Design the board by which a toy rover's head sits on its mast. It is fitted first and locked from above with a flat key; the other boards of the head are then built round it by hand. Datum: the head's centre line, level with the front edge of its two sides; y rearward.

- Mast: shoulders 15 wide under the board, and a tongue 10 x 2.5 through it, centred at y = 16.8. The key lies across the tongue, 2.5 above the shoulders.
- Sides: inner faces 37 apart, 2.5 thick, reaching back to y = 32. Each has a slot 9.4 long and 2.4 high, centred at y = 18.3.
- Face: its rear surface is at y = 4.5.
- Load: the head's weight, about 6 g, and knocks in play.
- 20,000 a year, for dry use.

The key's height fixes the board at 2.5 mm, so that it is pinched between the mast's shoulders and the key. Plywood of that thickness also presses into the sides' 2.4 mm slots.

The board fills the head's plan, 37 mm wide and 27.5 mm long, from the back of the face to the rear edge of the sides. That steadies the face from behind and closes the head from below.

The mast's slot is 9.9 x 2.4 mm, 0.1 under the tongue both ways, so the head cannot swivel. The shoulders then support the board for 2.5 mm beyond the tongue on each side. One 9.5 mm tab a side carries the rest of the head. Its middle is only 1.5 mm behind the mast's, but the head's centre of gravity lies about 4 mm in front of the mast. Its 0.06 N therefore tips the board forward with some 0.24 N mm, which the shoulders and the key hold easily. Laser cutting gives the outline and the slot in one setting.

CAD program (CadQuery, mm):

```python
"""Head floor."""

import cadquery as cq

PLY = 2.5  # set to each batch of sheet as measured; every slot follows it
GRIP = 0.1  # a fixed slot is this much smaller than its tab; a trial joint sets the kerf for each batch
TAB_LEAD = 0.3  # chamfer on a tab's corners
MAST_Y = -15.7
TONGUE_W = 10
HEAD_Y = -32.5
HEAD_W = 42
HEAD_L = 32
HEAD_IN = HEAD_W - 2 * PLY
HEAD_TAB = 9.5
FACE_AT = 2
FLOOR_TAB_AT = 18.3


def head_board(start, end, tab_at):
    """The outline of a board that lies between the cheeks, with one tab for each."""
    return (
        cq.Sketch()
        .push([(0, (start + end) / 2)])
        .rect(HEAD_IN, end - start)
        .reset()
        .push([(0, tab_at)])
        .rect(HEAD_W, HEAD_TAB)
        .reset()
        .clean()
        .vertices("<X or >X")
        .chamfer(TAB_LEAD)
        .reset()
    )


floor = (
    cq.Workplane("XY")
    .placeSketch(head_board(FACE_AT + PLY, HEAD_L, FLOOR_TAB_AT))
    .extrude(PLY)
)
slot = (
    cq.Workplane("XY")
    .center(0, MAST_Y - HEAD_Y)
    .rect(TONGUE_W - GRIP, PLY - GRIP)
    .extrude(PLY)
)

result = floor.cut(slot)
```
